A blower of up to 5 kg hangs by this plate from four M4 studs that point down from a deck; 500 a year are needed. From the wheel's axis (x right, y back) the studs stand at (−88, −92), (34, −105), (112, 100) and (−88, 100). The blower must go up 4 mm behind its final place and then slide forward, to squeeze a seal at its outlet. The 160 mm wheel is lowered in through this plate, after which an inlet ring, 200 mm across, is fixed over it by four M4 screws on a 184 mm circle. The housing's wall joins below: straight at x = 134, a 122 mm radius about (12, 0) at the back, 96 mm about (−14, −3) at the front left, and a mouth at y = −126 from x = 52 to 134.

The plate is the housing's roof and its hanger in one: 1.5 mm DC01, laser cut, welded to the wall and powder coated. Its outline joins the housing's shape, with 4 mm or more outside the wall for the weld, to a four-cornered plate that reaches 14 mm beyond each stud.

The stud holes are slots, 4.5 mm wide with 4 mm between end centres. They run forward from each stud's final position, so the ends of the slots stop the slide where the seal is squeezed.

The 164 mm hole passes the wheel with 2 mm all round. Four 5.4 mm holes take M4 clinch nuts, because 1.5 mm of sheet holds only two turns of an M4 thread. They leave 7 mm of sheet to the large hole.

The part in CadQuery (millimetres):

```python
"""Scroll top. Its slots go over the deck's studs with the outlet seal clear of the wall; pushed to their ends, it squeezes that seal."""

import cadquery as cq

SKIN = 1.2
PLATE = 1.5
THICK = 2
M4_CLEAR = 4.5
M4_CLINCH = 5.4
BODY = 320
INSIDE = BODY - 2 * SKIN
OUTLET_GAP = 5.5
FAN = (15, -25)
SCROLL_X = 133
SCROLL_R1 = 121
SCROLL_R2 = 95
SCROLL_LAND = 6
MOUTH_X = 44
FAN_HOLE = 164
RING_PCD = 184
MOUNTS = ((-88, -92), (34, -105), (112, 100), (-88, 100))
MOUNT_LAND = 14
MOUNT_SLIDE = 4
MOUTH_Y = -INSIDE / 2 + OUTLET_GAP + THICK - FAN[1]


def scroll_plate():
    """The scroll's outline, with a land for the weld."""
    right, big = SCROLL_X + SCROLL_LAND, SCROLL_R1 + SCROLL_LAND
    small = SCROLL_R2 + 2 * SCROLL_LAND
    left = right - 2 * big
    return (
        cq.Workplane("XY")
        .moveTo(right, MOUTH_Y)
        .lineTo(right, 0)
        .threePointArc((right - big, big), (left, 0))
        .tangentArcPoint((left + small, -small), relative=False)
        .lineTo(MOUTH_X, -small)
        .lineTo(MOUTH_X, MOUTH_Y)
        .close()
    )


top = (
    cq.Workplane("XY")
    .polyline(MOUNTS)
    .close()
    .offset2D(MOUNT_LAND)
    .extrude(PLATE)
    .union(scroll_plate().extrude(PLATE))
)
top = top.moveTo(0, 0).circle(FAN_HOLE / 2).cutThruAll()
top = top.polarArray(RING_PCD / 2, 45, 360, 4).circle(M4_CLINCH / 2).cutThruAll()
top = (
    top.pushPoints([(x, y - MOUNT_SLIDE / 2) for x, y in MOUNTS])
    .slot2D(MOUNT_SLIDE + M4_CLEAR, M4_CLEAR, 90)
    .cutThruAll()
)

result = top
```
